A prosthetic hand turns on a disc, and this ring ties that disc to the forearm splint. Datum: middle of the ring's rear face, x toward the elbow; angles run from the back of the hand toward the thumb.
- Disc: 54.2 mm across, from x −12.5 to −4.7. Three tabs, 9 wide, at 101°, 157° and 213°, reach radius 28.5 between x −8 and −4.7; they go in 23° off and turn home. Six M2 countersunk screws at x −9.6: 26°, 0°, −26°, −52°, −78°, −104°.
- Splint: its neck is 61 mm inside. A lip 2.4 wide and 1.3 high starts at x −6.8 and runs from −99° to 84°. 2 mm tapping screws at x −2.6: 70°, −74°, ±17°; an M2 bolt with nut at −93°.
- The bag he carries pulls 110 N toward the fingers, 35 mm off the axis.
- Skin and sweat are close by.
- Yearly need: 40.

Everything here is about passing 110 N, off centre, from disc to splint through a thin ring. I print it solid in PETG, standing on its rear face, with supports in the open grooves so that both flanks come out square.

The ring is 61 mm outside and 12.5 wide, which leaves 3.3 mm round the disc. Behind the disc the bore steps in to 53 mm, and that shoulder seats it. The splint's lip gets a groove 1.4 mm deep, with 1.9 mm of wall left under it. The tabs' slots leave 1.75 mm outside them. They occupy about 90° to 247° and the lip's groove the rest, so the two never thin the same section.

The six screws hold the disc on the groove's side, where there are no tabs; their heads are sunk flush. Splint screws cut their own thread in 1.6 mm pilots. The bolt's nut sits in a hexagonal pocket inside the bore. There are two spare pilot holes.

The model, in CadQuery:

```python
"""Wrist ring."""

import math
import cadquery as cq

PLAY = 0.25  # between printed faces that move
FIT = 0.1  # a side, between printed faces that are pushed together
LEAD = 0.3  # lead-in chamfers
M2_CLEAR = 2.3
M2_SUNK_D = 4.5
PILOT_D = 1.6
RING_D = 61
RING_BORE = 53
RING_W = 12.5
RING_EDGE = 0.8
BORE_EDGE = 0.5
DISC_X = -4.7
DISC_D = 54.2
DISC_WEB = 3.3
DISC_SCREW_X, DISC_SCREWS = -9.6, (26, 0, -26, -52, -78, -104)
DISC_TABS, DISC_TAB_W, DISC_TAB_R, DISC_TURN = (101, 157, 213), 9, 28.5, 23  # a bayonet holds the side that has no screws
SPLINT_SCREW_X = -2.6
SPLINT_SCREWS = (70, -74)
SPLINT_BOLT = -93
SPARE_HOLES = (105, -112)
NUT_SPOT = 0.8
LIP_W, LIP_H, LIP_GROOVE = 2.4, 1.3, (-105, 85)
SPLINT_FRONT = -6.8
CLAMP_SCREWS = (17, -17)


def polar(radius, degrees):
    return radius * math.cos(math.radians(degrees)), radius * math.sin(math.radians(degrees))


def radial(x, radius, degrees):
    """A plane at a radius from the X axis that faces outward."""
    return cq.Plane(origin=(x, *polar(radius, degrees)), xDir=(0, *polar(1, degrees + 90)), normal=(0, *polar(1, degrees)))


def sector(x, radius, first, last):
    """A slice of a disc round the X axis, between two levels x."""
    return (
        cq.Workplane("YZ", origin=(x[0], 0, 0))
        .lineTo(*polar(radius, first))
        .threePointArc(polar(radius, (first + last) / 2), polar(radius, last))
        .close()
        .extrude(x[1] - x[0])
    )


part = (
    cq.Workplane("XY")
    .moveTo(DISC_X, RING_BORE / 2)
    .lineTo(-BORE_EDGE, RING_BORE / 2)
    .tangentArcPoint((0, RING_BORE / 2 + BORE_EDGE), relative=False)
    .lineTo(0, RING_D / 2 - RING_EDGE)
    .tangentArcPoint((-RING_EDGE, RING_D / 2), relative=False)
    .lineTo(-RING_W + RING_EDGE, RING_D / 2)
    .tangentArcPoint((-RING_W, RING_D / 2 - RING_EDGE), relative=False)
    .lineTo(-RING_W, DISC_D / 2 + FIT + LEAD)
    .lineTo(-RING_W + LEAD, DISC_D / 2 + FIT)
    .lineTo(DISC_X, DISC_D / 2 + FIT)
    .close()
    .revolve(360, (0, 0, 0), (1, 0, 0))
)

for angle, d in [*((a, PILOT_D) for a in SPLINT_SCREWS + CLAMP_SCREWS + SPARE_HOLES), (SPLINT_BOLT, M2_CLEAR)]:
    part = part.cut(cq.Workplane(radial(SPLINT_SCREW_X, 25, angle)).circle(d / 2).extrude(8))

# the nut's pocket
part = part.cut(
    cq.Workplane(radial(SPLINT_SCREW_X, RING_BORE / 2 + NUT_SPOT, SPLINT_BOLT))
    .polygon(6, (4 + FIT) / math.cos(math.radians(30)))
    .extrude(-2)
)

# for the splint's lip
groove_w = LIP_W + FIT
groove_plane = cq.Workplane("YZ", origin=(SPLINT_FRONT - FIT, 0, 0))
groove = (
    groove_plane
    .polyline([(0, 0), *[polar(RING_D, LIP_GROOVE[0] + (LIP_GROOVE[1] - LIP_GROOVE[0]) * k / 4) for k in range(5)]])
    .close()
    .extrude(groove_w)
    .cut(groove_plane.circle(RING_D / 2 - LIP_H - FIT).extrude(groove_w))
)
part = part.cut(groove)

half = math.degrees(math.asin((DISC_TAB_W / 2 + 2 * PLAY) / (DISC_D / 2)))
for angle in DISC_TABS:  # bayonet slots: the way in, and the groove
    for first, front in ((angle + DISC_TURN, -RING_W), (angle, DISC_X - DISC_WEB)):
        part = part.cut(sector((front, DISC_X), DISC_TAB_R + PLAY, first - half, angle + DISC_TURN + half))

for angle in DISC_SCREWS:
    mouth = cq.Workplane(radial(DISC_SCREW_X, RING_D / 2, angle))
    part = part.copyWorkplane(mouth).pushPoints([(0, 0)]).cskHole(M2_CLEAR, M2_SUNK_D, 90, depth=4)

result = part
```
